- Seals a pan-tilt camera to the steel roof of an electronics box.
- The camera's foot is flat, 196 mm square, with corners of 26 mm radius. Datum: its centre.
- Four M6 screws on a 160 mm square go through the foot into captive nuts in the roof.
- The roof is 2 mm sheet and may be slightly uneven. At the datum it has a 30 mm hole, through which the camera's 22 mm socket passes.
- Neither the cable hole nor the screw holes may let water into the box.
- Rain, hose spray, sun and radiant heat; the camera weighs 7 kg.
- Needed: 60 a year.

Water can enter at five holes, so I seal the whole face instead of laying a ring round each. One sheet also supports the foot evenly, so the screws don't pull the thin roof out of shape.

EPDM stands sun, water and heat. It is solid rubber, not sponge: the camera would rock on a soft bed.

- **Thickness:** 2 mm. Near the screws it is squeezed by up to a fifth, 0.4, which takes up the roof's unevenness.
- **Outline:** 194 square with 25 radii, 1 inside the foot's edge all round, so that no rubber shows or catches the spray.
- **Holes:** 30 in the middle, to match the roof, and four of 6.6 for the screws. Water can still run down beside a screw from above, so the threads need sealant.

At this number it is cut straight from sheet, without a mould.

CAD program (FreeCAD, mm):

```python
"""Dome gasket."""

import FreeCAD as App
import Part
from FreeCAD import Vector

CLEAR = {3: 3.4, 4: 4.5, 5: 5.5, 6: 6.6, 8: 9, 10: 11, 12: 13.5, 16: 18}
SIDES = (1, -1)
GASKET_T = 2
DOME_SCREWS = 160
DOME_BASE = 196


def corners(w, h):
    return [(a * w / 2, b * h / 2) for a in SIDES for b in SIDES]


def panel(w, h, r, t):
    box = Part.makeBox(w, h, t, Vector(-w / 2, -h / 2, 0))
    uprights = [e for e in box.Edges if abs(e.CenterOfMass.z - t / 2) < 1e-6]
    return box.makeFillet(r, uprights)


def rod(d, z0, z1, x=0, y=0):
    return Part.makeCylinder(d / 2, z1 - z0, Vector(x, y, z0))


gasket = panel(DOME_BASE - 2, DOME_BASE - 2, 25, GASKET_T)
holes = [rod(30, -1, GASKET_T + 1)]
holes += [rod(CLEAR[6], -1, GASKET_T + 1, x, y) for x, y in corners(DOME_SCREWS, DOME_SCREWS)]
gasket = gasket.cut(holes)

result = gasket
Part.show(result)
```
